Design the swinging lock that keeps 25 frames in a cassette. Datum: frame axis and table; sizes in mm.

The pivot is vertical, 137.6 right of the axis and 120 ahead. Above, the wall has a 4.3 bore, 7.5 deep from height 179; its nose reaches 182.5. Below, a shoulder 4 across and 2.5 long hangs from a boss at height 4.8. The wall's underside there is at 7; 14° before each stop a ridge, 9 to 12.5 from the pivot, hangs to 5.4 for the lower arm to snap over. Stay under 188, where another cassette stands.

Frames have a 148 radius and lie 12.5 to 166.1 high. Shut, the lock points 41.9° inward from straight back, may not touch seated frames, and allows 3 of forward slide. Open, it points 12° outward and parks outside the wall between two ribs, which leave room from 24 to 47 behind the pivot. The wall's stops suit a 4 wide arm.

Front down, the frames push with 84 N, toward the pivot. Washed at 60 °C; 3,000 a year.

One bent wire can be pivot, arms and bar together. I use 4 mm half-hard 304, which suits the bore and the stops and yields at 760 MPa.

The arms are 32 mm long. Shut, this puts the centres of the upright's ends 150.9 mm from the frames' axis, 0.9 mm clear of their edges, and seated frames can slide up to 1.4 mm before they touch it. Open, it lies 31 mm behind the pivot, between the ribs.

Fitted, the arms' centres are at heights of 4 and 185.5 mm. The upper one clears the nose by 1 mm and stays 0.5 mm under the next cassette; the lower one clears wall and table, and springs over the ridges by 0.6 mm. With 84 N spread over the frames, the 181.5 mm upright sees about 2,200 N mm, or 350 MPa. It is strong enough, but a straight one would be too limber: it would bow about 3 mm toward the pivot, and the middle frames would slide about 6 mm, not the 3 allowed. So I bend the upright with a 2.4 mm bow away from the pivot, and the eye and the stub's tip 3.5 mm nearer each other than they sit when fitted; sprung over the wall it keeps 0.2 mm of the bow, 0.7 mm clear of the frames, and they slide about 2.5 mm under load. The model below shows the wire as bent, before it is sprung on. The arms must stay at 32 mm: on its way shut the upright passes the frames where the arms point at their axis, and has only 0.4 mm to spare there.

The upper end turns down as a stub that stands on the bore's floor. The lower end is pressed to 1.6 mm thick and pierced 4.1 mm, so it turns on the shoulder without being clamped. Bends follow a 6 mm centreline radius.

The part in CadQuery (millimetres):

```python
"""Lock wire. The origin is on the pivot's axis at table height, not on the frames' axis; the arms are drawn straight back, along +y.
The wire is drawn as bent, before it is sprung over the wall."""

import cadquery as cq

WIRE, WIRE_R, LOCK_ARM, LOCK_TOP = 4, 6, 32, 185.5
STEP_TOP = 179
STEP_BOTTOM, LOCK_BOTTOM = 7, 4  # the tip of the right nose stands off the table, so that the lower arm swings under it
PIVOT_DEPTH = 7.5
WIRE_CHAMFER = 0.4
FLAT_L, FLAT_HOLE = 8, 4.1  # the lower end is pressed flat to an eye
FLAT_W, FLAT_T, FLAT_BLEND = 1.96 * WIRE, 0.4 * WIRE, 1.2 * WIRE
BOW, GRIP = 2.4, 3.5  # the upright bows away from the pivot; the eye and the stub's tip are nearer by the grip than when fitted
ARM_SIN = GRIP / 2 / LOCK_ARM  # the arms slope toward each other at the pivot
BOW_SIN = 4 * BOW / (LOCK_TOP - LOCK_BOTTOM + 2 * WIRE_R)  # the upright's slope at its ends; the bow counts from the arms
ARM_COS, BOW_COS = (1 - ARM_SIN**2) ** 0.5, (1 - BOW_SIN**2) ** 0.5
EYE_Z = LOCK_BOTTOM + GRIP / 2
STUB_L = LOCK_TOP - WIRE_R - STEP_TOP + PIVOT_DEPTH  # its straight part

lock_path = (
    cq.Workplane("YZ")
    .moveTo((FLAT_L / 2 + FLAT_BLEND) * ARM_COS, EYE_Z - (FLAT_L / 2 + FLAT_BLEND) * ARM_SIN)
    .lineTo((LOCK_ARM - WIRE_R) * ARM_COS, EYE_Z - (LOCK_ARM - WIRE_R) * ARM_SIN)
    .tangentArcPoint((WIRE_R * (ARM_COS + BOW_SIN), WIRE_R * (BOW_COS - ARM_SIN)))
    .tangentArcPoint((0, LOCK_TOP - LOCK_BOTTOM - 2 * WIRE_R))  # the bowed upright
    .tangentArcPoint((-WIRE_R * (ARM_COS + BOW_SIN), WIRE_R * (BOW_COS - ARM_SIN)))
    .line(-(LOCK_ARM - 2 * WIRE_R) * ARM_COS, -(LOCK_ARM - 2 * WIRE_R) * ARM_SIN)
    .tangentArcPoint((WIRE_R * (ARM_SIN - ARM_COS), -WIRE_R * (ARM_COS + ARM_SIN)))
    .line(STUB_L * ARM_SIN, -STUB_L * ARM_COS)
)

flat = cq.Plane(
    origin=(0, FLAT_L / 2 * ARM_COS, EYE_Z - FLAT_L / 2 * ARM_SIN), xDir=(1, 0, 0), normal=(0, ARM_COS, -ARM_SIN)
)
part = (
    cq.Workplane(flat)
    .workplane(offset=FLAT_BLEND)
    .circle(WIRE / 2)
    .sweep(lock_path)
    .faces("%PLANE")
    .faces(">Z")
    .edges()
    .chamfer(WIRE_CHAMFER)
)

# pressed eye
blend = (
    cq.Workplane(flat)
    .workplane(offset=FLAT_BLEND)
    .circle(WIRE / 2)
    .workplane(offset=-FLAT_BLEND)
    .rect(FLAT_W, FLAT_T)
    .loft()
)
eye = cq.Workplane(flat).rect(FLAT_W, FLAT_T).extrude(-FLAT_L)
across = cq.Plane(origin=(0, 0, EYE_Z), xDir=(1, 0, 0), normal=(0, ARM_SIN, ARM_COS))  # square to the sloping eye
hole = cq.Workplane(across).circle(FLAT_HOLE / 2).extrude(STEP_BOTTOM, both=True)

result = part.union(blend).union(eye).cut(hole)
```
